The lenses and the grating of an airborne spectrograph must sit on one axis. Design the housing that holds them. Heights run from its lower end.

- The optics are 27.94 mm wide and go in from below. With their spacers they stack 82 mm high. Above them goes a wave spring, 27.5 mm outside, 23 mm inside and 1.5 mm high when fitted, which presses with 30 N.
- A slit holder closes the lower end with a 27.96 mm spigot 10 mm long. It is turned to align the slit and then locked, by screws in its groove at 5 mm.
- The grating's cell has a 3.1 mm keyway at 56 mm, which fixes its direction.
- Two clamps of 35.05 mm bore grip the outside between 30 and 49 mm.
- The detector's sleeve, also of 35.05 mm bore, turns and slides on the top 10 mm.
- Stray light spoils the picture. 150 a year.

One straight 28 mm bore puts every optic on the same axis, so I turn and bore the barrel from 6061 bar. The outside is 35 mm, for clamps and sleeve, which leaves a 3.5 mm wall: seven turns of M3 thread.

At the top a 1.5 mm lip stays standing, with a 22 mm opening. It is narrower than the spring's 23 mm bore, so the whole spring bears on it. Lip, spring, optics and spigot add up to 1.5 + 1.5 + 82 + 10 = 95 mm, which is the barrel's length.

Two opposite M3 holes at 5 mm take the set screws that lock the slit holder. A single one at 56 mm takes the screw that keys the grating. They are tapped in a jig. Both ends are chamfered, to lead the parts in, and the barrel is anodised black against stray light.

CAD program (OpenSCAD, mm):

```openscad
/* Spectrograph barrel. The optics go in from below, against a wave spring. The upper set screw is the grating's key. The barrel's lower end lies at z = 22, so heights here are 22 mm more than from that end. */

$fn = 96;

BARREL_D = 35;
BARREL_BORE = 28;
BARREL_Z = [22, 117];
BARREL_LIP = 1.5;
GRATING_KEY_Z = 78;

LEAD = 0.4;
BARREL_SCREW_Z = BARREL_Z[0] + 5;

low = BARREL_Z[0];
top = BARREL_Z[1];
r = BARREL_D / 2;
inner = BARREL_BORE / 2;
eps = 0.01;

module barrel() {
    rotate_extrude()
        polygon([
            [inner + LEAD, low],
            [r - LEAD, low],
            [r, low + LEAD],
            [r, top - 0.5],
            [r - 0.5, top],
            [11, top],
            [11, top - BARREL_LIP],
            [inner, top - BARREL_LIP],
            [inner, low + LEAD]
        ]);
}

difference() {
    barrel();

    translate([0, 0, BARREL_SCREW_Z])
        rotate([0, 90, 0])
            cylinder(d = 3, h = BARREL_D + 2 * eps, center = true);

    translate([0, 0, GRATING_KEY_Z])
        rotate([0, 90, 0])
            cylinder(d = 3, h = r + eps);
}
```
